Each leg of a rover's wheel ends in a replaceable foot, on which the rover stands. Distances are along the leg from the wheel's centre.

- The leg's tip: 16 mm thick plastic. It tapers from 35 mm wide at 162 to a round end of 9 mm radius about 185. The open loop inside the leg ends at 172 and must stay open.
- A 5.1 mm cross hole at 185 takes the fastener: a 14 mm disc on each side, on an 8 mm neck. The discs' undersides are fixed at 12.5 mm from the leg's middle plane, their tops at 15.
- Tip radius of the wheel: 203 mm.
- Load: 190 N on landing, 79 N of drive along the ground.
- It must grip rock, wet grass and the edge of a step, rolling either way.
- Changed in the field; 100 a year.

At 100 a year one small mould pays. Natural rubber grips and resists tearing. The mould parts in the foot's middle plane, and a slide forms the slot for the leg's tip.

The tread is a 25 mm radius about 178 mm, so the foot rolls over smoothly in both directions. It leaves 8.9 mm of rubber beyond the leg's end. Seven grooves of 2.2 mm radius cut into that, 22 degrees apart, and 6.7 mm remains under them. The foot is 32 mm wide, twice the leg, for soft ground.

The slot follows the tapered tip with 0.1 mm of play, so the leg's own shape takes the drive load and the fastener only keeps the foot on. The discs sit in pockets whose floors are 13 mm from the middle. The discs stop at 12.5 mm, so they squeeze 5 mm of rubber by 0.5 mm. The foot's sides are dished by 1.5 mm inside a rim, so the discs stand 0.5 mm out of their pockets but stay 1 mm below the rim. The heel is hollowed out where the leg's loop ends.

The part in OpenSCAD (millimetres):

```openscad
// Foot.

$fn = 96;

STAR_T = 16;
// ellipses: centre's radius, half length, half width
LOOP_OUT = [95, 87, 27.5];
LOOP_IN = [93.5, 78.5, 23];
// tongue inside the foot
TIP_AT = 185;
TIP_R = 9;
FOOT_AT = 178;
FOOT_R = 25;
FOOT_W = 32;
FOOT_HEEL = 162;
TREADS = 7;
TREAD_STEP = 22;
TREAD_R = 2.2;
DISC_D = 14;
DISC_SEAT = 12.5;
DISC_NECK = 8;
FOOT_SQUEEZE = 0.5;
eps = 0.01;

function loop_width(u, loop = LOOP_OUT) =
    loop[2] * sqrt(1 - pow((u - loop[0]) / loop[1], 2));

// The leg's tip, which the foot is pushed over.
module tongue(grow = 0) {
    heel = loop_width(FOOT_HEEL) + grow;
    neck = [TIP_AT + 2.5, TIP_R - 0.4 + grow];
    tip = TIP_AT + TIP_R + grow;
    rise = tip - neck[0];
    r = (pow(neck[1], 2) + pow(rise, 2)) / (2 * rise);  // arc through both necks and the tip
    a = atan2(neck[1], r - rise);
    steps = 40;
    polygon([
        for (i = [0:steps])
            let (t = -a + 2 * a * i / steps)
            [tip - r + r * cos(t), r * sin(t)],
        [FOOT_HEEL, heel],
        [FOOT_HEEL - eps, heel],
        [FOOT_HEEL - eps, -heel],
        [FOOT_HEEL, -heel]
    ]);
}

module foot_outline(treads = true) {
    heel_r = 7;
    difference() {
        hull() {
            intersection() {
                translate([FOOT_AT, 0]) circle(FOOT_R);
                translate([FOOT_AT, -FOOT_R]) square([FOOT_R, 2 * FOOT_R]);
            }
            for (side = [1, -1])
                translate([FOOT_HEEL + heel_r, side * (FOOT_R - heel_r)]) circle(heel_r);
        }
        translate([LOOP_IN[0] + LOOP_IN[1] - 15, 0]) circle(15);
        if (treads)
            translate([FOOT_AT, 0])
                for (i = [0:TREADS - 1])
                    rotate(TREAD_STEP * (i - (TREADS - 1) / 2))
                        translate([FOOT_R, 0]) circle(TREAD_R);
    }
}

// The room for the leg's tip, which the mould's slide forms.
module foot_slot() {
    linear_extrude(STAR_T, center = true) tongue(0.1);
}

// dished cheek
module cheek() {
    translate([0, 0, FOOT_W / 2 - 1.5])
        linear_extrude(1.5 + eps)
            difference() {
                translate([FOOT_AT, 0]) circle(FOOT_R - 5);
                translate([FOOT_HEEL + 4 - 20, -1.5 * FOOT_R]) square([20, 3 * FOOT_R]);
            }
}

module foot() {
    difference() {
        linear_extrude(FOOT_W, center = true) foot_outline();
        foot_slot();
        for (side = [0, 1])
            mirror([0, 0, side]) {
                cheek();
                translate([TIP_AT, 0, DISC_SEAT + FOOT_SQUEEZE])
                    cylinder(d = DISC_D + 0.4, h = FOOT_W);
            }
        translate([TIP_AT, 0, -FOOT_W])
            cylinder(d = DISC_NECK + 0.2, h = 2 * FOOT_W);
    }
}

foot();
```
